Two curved sheet covers enclose the cable drum in a robot's base. At the back, above the connector housing, they stop short of each other. This part bridges that gap and ties their ends together.

Requirements, from the drum's axis and the floor, angles from the front:
- The covers have an inside radius of 180.5 mm and end at 132.5° on each side.
- Each has one 5.5 mm hole for an M5 screw at 129°, z = 271. The screws go in from outside, and nobody can hold a nut behind.
- The connector housing's top is at z = 260; the turning column passes above z = 284.
- Moving cables and their clamp come out to 165 mm radius.
- No load beyond handling. Indoor use, wiped down.
- 400 a year.

With no access from behind, the part itself must carry the threads. That sets the thickness: 6 mm of S235 gives an M5 screw a through thread of over seven turns. Thin sheet would need weld nuts.

The strip is cut by laser, rolled to 180.5 mm outside radius so that it lies against the covers, tapped and powder-coated. Its inner face is then at 174.5 mm, still 9.5 mm clear of the cable clamp.

It spans 122° to 238°. That overlaps each cover by 10.5°, about 33 mm, and leaves room for the thread at 129° well inside both edges. The height is what the gap allows: from z = 261 to 282, which keeps 1 mm above the housing and 2 mm under the column. One screw at each end is enough, because the long curved overlap keeps the covers in line.

The model, in build123d:

```python
"""Rear strip."""

import math
from dataclasses import dataclass
from build123d import *

PX = (1, 0, 0)
PY = (0, 1, 0)
PZ = (0, 0, 1)
ORIGIN = (0, 0, 0)
SIDES = (-1, 1)
LEAD = 0.5  # lead-in chamfer of seats and spigots
PITCH = {3: 0.5, 4: 0.7, 5: 0.8, 6: 1, 8: 1.25, 10: 1.5, 12: 1.75, 16: 2, 20: 2.5}  # ISO 261


def on(at, way, turn=0):
    """The plane through a point, square to a direction, turned about it."""
    plane = Plane(at, x_dir=Vector(PY if abs(way[0]) > 0.9 else PX).project_to_plane(Plane(ORIGIN, z_dir=way)), z_dir=way)
    return Plane(plane.location * Rot(0, 0, turn))


def put(at, way, turn=0):
    return on(at, way, turn).location


def polar(radius, angle):
    return radius * math.cos(math.radians(angle)), radius * math.sin(math.radians(angle))


def spot(place, *point):
    """A point of a placed frame, in the frame's parent."""
    return tuple((place * Pos(*point)).position)


def ring(at, way, pcd, angles):
    """Points on a pitch circle: at these angles, or so many at even steps that straddle the first axis."""
    if isinstance(angles, int):
        angles = [(k + 0.5) * 360 / angles for k in range(angles)]
    return [spot(put(at, way), *polar(pcd / 2, a), 0) for a in angles]


def outline(corners, plane=Plane.XY):
    """A polygon; a third number rounds that corner."""
    with BuildSketch(plane) as sketch:
        Polygon(*[c[:2] for c in corners], align=None)
        for u, v, radius in (c for c in corners if len(c) > 2):
            fillet(sketch.vertices().sort_by_distance((u, v, 0))[0], radius)
    return sketch.sketch


def box(u0, u1, v0, v1, *radius):
    return [(u0, v0, *radius), (u1, v0, *radius), (u1, v1, *radius), (u0, v1, *radius)]


def centred(width, height, *radius):
    return box(-width / 2, width / 2, -height / 2, height / 2, *radius)


def sector(r0, r1, a0, a1, plane=Plane.XY, radius=0):
    with BuildSketch(plane) as sketch:
        with BuildLine():
            ThreePointArc(polar(r1, a0), polar(r1, (a0 + a1) / 2), polar(r1, a1))
            Line(polar(r1, a1), polar(r0, a1))
            ThreePointArc(polar(r0, a1), polar(r0, (a0 + a1) / 2), polar(r0, a0))
            Line(polar(r0, a0), polar(r1, a0))
        make_face()
        if radius:
            fillet(sketch.vertices(), radius)
    return sketch.sketch


def raised(sketch, way, height, draft=0, mode=Mode.ADD):
    """Extrudes a sketch along a direction, with draft."""
    face = sketch.faces()[0]
    prism = extrude(face, amount=height, dir=way, mode=Mode.PRIVATE).solid()
    if draft:
        walls = [wall for wall in prism.faces() if abs(wall.normal_at().dot(Vector(way))) < 0.01]
        prism = prism.draft(walls, Plane(face.center(), z_dir=way), draft)
    add(prism, mode=mode)


def turned(profile, at=ORIGIN, way=PZ, mode=Mode.ADD):
    """Revolves corners (diameter, height, radius) about an axis."""
    plane = on(at, way)
    half = outline([(c[0] / 2, *c[1:]) for c in profile], Plane(plane.origin, x_dir=plane.x_dir, z_dir=-plane.y_dir))
    revolve(half.faces(), Axis(at, way), mode=mode)


@dataclass(frozen=True)
class Holes:
    """Holes from points on a face that looks along way: plain, "tap" or "ream". A seat (diameter, height) is cleared above each."""

    name: str
    spots: list
    way: tuple
    d: float
    depth: float
    kind: str = "plain"
    through: bool = False
    seat: tuple = ()
    fine: float = 0
    runout: int = 3  # pitches that the drill goes beyond a blind thread

    @property
    def pitch(self):
        return self.fine or PITCH[self.d]

    @property
    def drill(self):
        return {"plain": self.d, "ream": self.d - 0.2}.get(self.kind) or round(self.d - self.pitch + 0.01, 1)

    @property
    def drilled(self):
        return self.depth + (0 if self.through or self.kind == "plain" else 1 if self.kind == "ream" else self.runout * self.pitch)

    def places(self, lift=0):
        return [put(at, self.way) * Pos(0, 0, lift) for at in self.spots]

    def cutters(self):
        profile = [(0, self.seat[1]), self.seat, (self.seat[0], 0), (self.d, 0)] if self.seat else [(0, 1), (self.d, 1)]
        profile += [(self.d, -self.depth)]
        if self.drilled > self.depth:
            profile += [(self.drill, -self.depth), (self.drill, -self.drilled)]
        point = 0 if self.through else self.drill / 2 * math.tan(math.radians(20))
        with BuildPart() as cutter:
            turned([*profile, (0, -self.drilled - point)])
        return [place * cutter.part for place in self.places()]


@dataclass(frozen=True)
class Seat:
    """A round machined face or bore, from its floor up along way. It is open within cored; a fit has a lead-in; an island stays."""

    name: str
    at: tuple
    way: tuple
    d: float
    height: float
    cored: float = 0
    fit: bool = False
    island: float = 0
    undercut: bool = False

    def cutters(self):
        mouth = [(self.d, self.height - LEAD), (self.d + 2 * LEAD, self.height)] if self.fit else [(self.d, self.height)]
        with BuildPart() as cutter:
            turned([(self.island, 0), (self.d, 0), *mouth, (self.island, self.height)], self.at, self.way)
        return [cutter.part]


@dataclass(frozen=True)
class Flat:
    """A pad that is milled flat: the middle of the finished face, its extent, the stock above it, and the corners that the cutter leaves."""

    name: str
    at: tuple
    way: tuple
    length: float
    width: float
    height: float
    corner: float = 0
    turn: float = 0

    def sketch(self):
        return outline(centred(self.length, self.width, *[self.corner] * bool(self.corner)), on(self.at, self.way, self.turn))

    def cutters(self):
        with BuildPart() as cutter:
            raised(self.sketch(), self.way, self.height)
        return [cutter.part]


@dataclass(frozen=True)
class BackFace:
    """The seats of screws in four pockets behind a flange. A disc cutter reaches round the rim, and sweeps an arc in each pocket."""

    at: tuple
    way: tuple  # toward the spindle
    pcd: float
    d: float = 45
    width: float = 4
    neck: float = 12
    inset: float = 6.3  # of the cutter's edge from the pitch circle
    sweep: float = 33
    name: str = "screw seats"

    @property
    def path_r(self):
        return (self.pcd + self.d) / 2 - self.inset

    def arcs(self):
        return [(a - self.sweep / 2, a + self.sweep / 2) for a in range(45, 360, 90)]

    def cutters(self):
        with BuildPart() as cutter:
            with BuildSketch(on(self.at, self.way)):
                for start, _ in self.arcs():
                    SlotArc(Edge.make_circle(self.path_r, start_angle=start, end_angle=start + self.sweep), self.d)
            extrude(amount=-self.width)
        return cutter.solids()


@dataclass(frozen=True)
class Notch:
    """A V groove of 120 degrees that marks an axis's zero, in a face that looks along way."""

    at: tuple
    way: tuple
    turn: float = 0
    length: float = 8
    depth: float = 1
    name: str = "zero notch"

    def ends(self):
        return ring(self.at, self.way, self.length, (self.turn, self.turn + 180))

    def cutters(self):
        plane, half = on(self.at, self.way, self.turn), (self.depth + 0.2) * math.tan(math.radians(60))
        with BuildPart() as cutter:
            raised(outline([(0, -self.depth), (half, 0.2), (-half, 0.2)], Plane.YZ.offset(-self.length / 2)), PX, self.length)
            for side in SIDES:
                x = side * self.length / 2
                revolve(outline([(0, -self.depth), (-side * half, 0.2), (0, 0.2)], Plane.YZ.offset(x)).faces(), Axis((x, 0, 0), PZ), 180)
        return [plane.location * cutter.part]


def machine(*features):
    """Cuts faces and bores, then holes."""
    for kinds in ((Flat, Seat, BackFace), (Holes, Notch)):
        if cutters := [cutter for feature in features if isinstance(feature, kinds) for cutter in feature.cutters()]:
            add(cutters, mode=Mode.SUBTRACT)


TOWER_TOP = 260
DRUM_R, DRUM_TOP, DRUM_SHEET = 183, 282, 2.5
DRUM_IN = DRUM_R - DRUM_SHEET
STRIP = 6  # the strips that join the shells from inside
REAR_STRIP = (122, 238, TOWER_TOP + 1, DRUM_TOP)
REAR_SCREWS = [(129, 271)]


def drum_holes(screws, sides, r, d, kind="plain"):
    return [Holes("drum screw", [(*polar(r, side * a), z)], (*polar(1, side * a), 0), d, STRIP + 0.5, kind, True) for a, z in screws for side in sides]


span = REAR_STRIP
screws = REAR_SCREWS

a0, a1, z0, z1 = span
with BuildPart() as strip:
    raised(sector(DRUM_IN - STRIP, DRUM_IN, a0, a1, Plane.XY.offset(z0)), PZ, z1 - z0)
    machine(*drum_holes(screws, SIDES, DRUM_IN, 5, "tap"))

result = strip.part
```
